Solvent vapour leaves the turning flask of a rotary evaporator through this part, which also drives and carries the flask. Distances are from the large end of its cone, back toward the condenser.

- Flask joint: NS 29/32 cone, 29.2 mm at the large end, 32 mm long, taper 1:10.
- A slit sleeve grips it from 41 to 59 mm. The sleeve's inward bead, 0.5 mm high, lies between 44 and 48 mm.
- A bush of 22.08 mm bore supports it from 109 to 124 mm.
- A PTFE lip, 21.2 mm when free, seals on it near 128 mm, at up to 280 rpm and full vacuum.
- The condenser's neck, 38 mm inside, starts at 133.5 mm. Vapour must leave beyond that.
- The sleeve and its hand nut go on from the condenser end.
- Flask and contents: 13 N, centred 143 mm beyond the datum.
- It meets acetone and ethanol, and is washed and autoclaved at 121 °C. 3,000 a year.

Vapour, solvents and the autoclave all point to borosilicate glass. The tube is widened to the cone on a glass lathe and annealed. Cone and shank are then ground: the cone to seal in the flask, the shank to run true in the bush and under the lip. The shank is polished after that, as matt glass would wear the PTFE and leak.

The shank is 22 mm outside, which stretches the lip by 0.8 mm and leaves 0.08 mm in the bush. It is no thicker anywhere up to the condenser end, so sleeve and nut slide on. There it ends 24.5 mm inside the condenser's neck, well past the seal. Sharp edges on that end could cut the lip as they pass through it, and the hands that wash the tube. So both are rounded to 1 mm: the free lip reaches only 0.4 mm inward of the shank's surface, and meets the round.

A 2.5 mm wall leaves a 17 mm bore for the vapour. The groove for the sleeve's bead is 0.5 mm deep and makes the weakest section, 21 mm outside. With the flask nearly level, 13 N acts up to 190 mm away: 13 x 190 / 519 mm³ = 4.8 MPa. I allow 7 MPa for lasting load on this glass. Sharp corners at the groove's floor would about double the stress there, to some 9.5 MPa, and the tube would be too weak. So the 3 mm floor runs out to the surface in a 3 mm radius at each end, which makes the groove 6.3 mm long. The notch then raises the stress about 1.4 times: 4.8 x 1.4 = 6.7 MPa, just within the 7 MPa. The groove's ends are sloped, so the bead can ride in and out.

The part in CadQuery (millimetres):

```python
"""Vapour tube; z runs toward the flask, and the cone's large end lies at z = 87."""

import cadquery as cq

TUBE_R, CONE_Z, CONE_R, CONE_L = 11, 87, 14.6, 32  # NS 29/32, taper 1 in 10
CONE_TIP_R = CONE_R - CONE_L / 20

GROOVE_R, GROOVE_FLOOR, GROOVE_ROUND = TUBE_R - 0.5, (39.5, 42.5), 3  # the sleeve's bead clicks in here; sharp corners would weaken the glass
END_ROUND = 1  # the condenser end passes through the lip
TUBE_CONE = [(CONE_R, CONE_Z), (CONE_TIP_R, CONE_Z + CONE_L)]
VAPOUR_TUBE = ([(TUBE_R, -71), (TUBE_R, 72), (CONE_R, 82), *TUBE_CONE], [(8.5, -71), (8.5, 72), (11.6, 82), (10.6, CONE_Z + CONE_L)])

outer, inner = VAPOUR_TUBE

# What the groove takes away; the shank's surface cuts its quarter circles short
(low, high), top, bend = GROOVE_FLOOR, GROOVE_R + GROOVE_ROUND, GROOVE_ROUND * 0.5**0.5
groove = (
    cq.Workplane("XZ")
    .moveTo(top, low - GROOVE_ROUND)
    .threePointArc((top - bend, low - bend), (GROOVE_R, low))
    .lineTo(GROOVE_R, high)
    .threePointArc((top - bend, high + bend), (top, high + GROOVE_ROUND))
    .close()
    .revolve(360, (0, 0, 0), (0, 1, 0))
)

result = (
    cq.Workplane("XZ")
    .polyline(outer + inner[::-1])
    .close()
    .revolve(360, (0, 0, 0), (0, 1, 0))
    .faces("<Z").edges().fillet(END_ROUND)
    .cut(groove)
)
```
